Design one knob for both controls of a built-in oven, the gas thermostat and the timer: 8,000 a year.

Datum is the front of the control glass, on the spindle's axis. The spindle is 6 mm in diameter, 4.5 mm over its flat, and ends 12 mm in front of the glass. Its flat is 9 mm long and faces the zero mark. A bought spring clip with a 0.3 mm skin wraps the spindle and bites into the knob.

The gas knob is pushed in 3 mm to light the flame and must not touch the glass. The dial's marks run from 23 to 26 mm radius. The knob must hide a slot in the glass 37 mm long and 9 mm high.

Wet or greasy fingers turn it, and the cook must see at a glance where it points. Allow for 80 °C at the panel. It pulls off for cleaning.

Heat, grease and a springy push fit suit a glass-filled polyester, so the knob is injection moulded in PBT-GF30. The mould parts at the rim.

The body is a shallow cone 43 mm across, which hides the 37 mm slot. A grip bar 47 mm long and 24 mm high crosses it. The bar narrows from 12 to 9 mm, and its narrow end, on the side of the spindle's flat, points to the setting and just reaches the marks. Its top is gently arched, and its sides have 2.5 degrees of draft.

By its shape alone, the cook could misread the knob by half a turn: the bar's wide end is only 3 mm wider and reaches the marks too, so with the gas on at half a turn the wide end points to zero. A groove 1 mm wide and 0.5 mm deep therefore runs along the bar's top, from the middle to the narrow end, and leaves 1.5 mm of wall under it. It is filled with dark two-part epoxy paint, which shows up on the light grey plastic and bears the heat and grease. The paint is laid in with a needle, as wiping off a surplus would leave some in the knob's fine texture.

The back is hollow, with walls about 2 mm thick, so most of the thick bar doesn't sink. Where the hub runs up through the bar, webs up to 4 mm thick join its sides and will leave shallow sinks; a fine spark-eroded texture in the mould makes them hard to see. A hub about 10 mm across takes the spindle and its clip in a D-shaped hole 8 mm deep. With the spindle's end 12 mm out, the rim stands 4 mm off the glass, and 1 mm when pushed.

The part in CadQuery (millimetres):

```python
"""Knob. The origin lies on the spindle's axis in the plane of the rim, 4 mm in front of the glass.
z points away from the glass, and the bar's narrow end points to +y."""

import math

import cadquery as cq

KNOB_D = 43
KNOB_CONE = 13
KNOB_L = 47
KNOB_H = 24
KNOB_WALL = 2
SPINDLE = 6
SPINDLE_FLAT = 4.5
SPINDLE_IN = 8
HUB = 10
KNOB_SPRING = 0.3
GROOVE_W = 1
GROOVE_H = 0.5


def knob_form(inset):
    """The knob's outside (inset 0), or the room behind it (inset KNOB_WALL), as a solid."""
    end, rim = KNOB_L / 2 - inset, KNOB_D / 2 - inset
    outline = (
        cq.Sketch()
        .polygon([(inset - 6, -end), (6 - inset, -end), (4.5 - inset, end), (inset - 4.5, end), (inset - 6, -end)])
        .vertices()
        .fillet(3.6 - inset)
    )
    arch = (
        cq.Workplane("YZ", origin=(0, 0, KNOB_H - 120))
        .circle(120 - inset)
        .extrude(KNOB_D / 2, both=True)
    )
    grip = cq.Workplane("XY").placeSketch(outline).extrude(KNOB_H + 1, taper=2.5).intersect(arch)  # arched grip
    skirt = (
        cq.Workplane("XZ")
        .polyline([(0, 0), (rim, 0), (rim - 0.1, 3 - inset * 0.6), (2, KNOB_CONE - inset * 1.1), (0, KNOB_CONE - inset * 1.1)])
        .close()
        .revolve(360, (0, 0, 0), (0, 1, 0))
    )
    return grip.union(skirt)


def spindle_section(grow):
    radius = SPINDLE / 2 + grow
    flat = SPINDLE_FLAT - SPINDLE / 2 + grow
    half = math.sqrt(radius**2 - flat**2)
    return cq.Workplane("XY").moveTo(-half, flat).threePointArc((0, -radius), (half, flat)).close()


hub = knob_form(KNOB_WALL / 2).intersect(
    cq.Workplane(obj=cq.Solid.makeCone(HUB / 2, HUB / 2 + 0.4, KNOB_H))
)

groove = (  # follows the arched top from the middle to the narrow end
    cq.Workplane("XY")
    .box(GROOVE_W, KNOB_L / 2, KNOB_H + 1, centered=(True, False, False))
    .cut(cq.Workplane("YZ", origin=(0, 0, KNOB_H - 120)).circle(120 - GROOVE_H).extrude(GROOVE_W, both=True))
)

result = (
    knob_form(0)
    .cut(knob_form(KNOB_WALL))
    .union(hub)
    .cut(cq.Workplane(obj=cq.Solid.makeCone(2, 1.7, KNOB_H - KNOB_WALL, pnt=cq.Vector(0, -0.6, 0))))
    .cut(spindle_section(KNOB_SPRING).extrude(SPINDLE_IN))  # for the D-shaft and its spring
    .cut(groove)  # for the pointer's dark paint
)
```
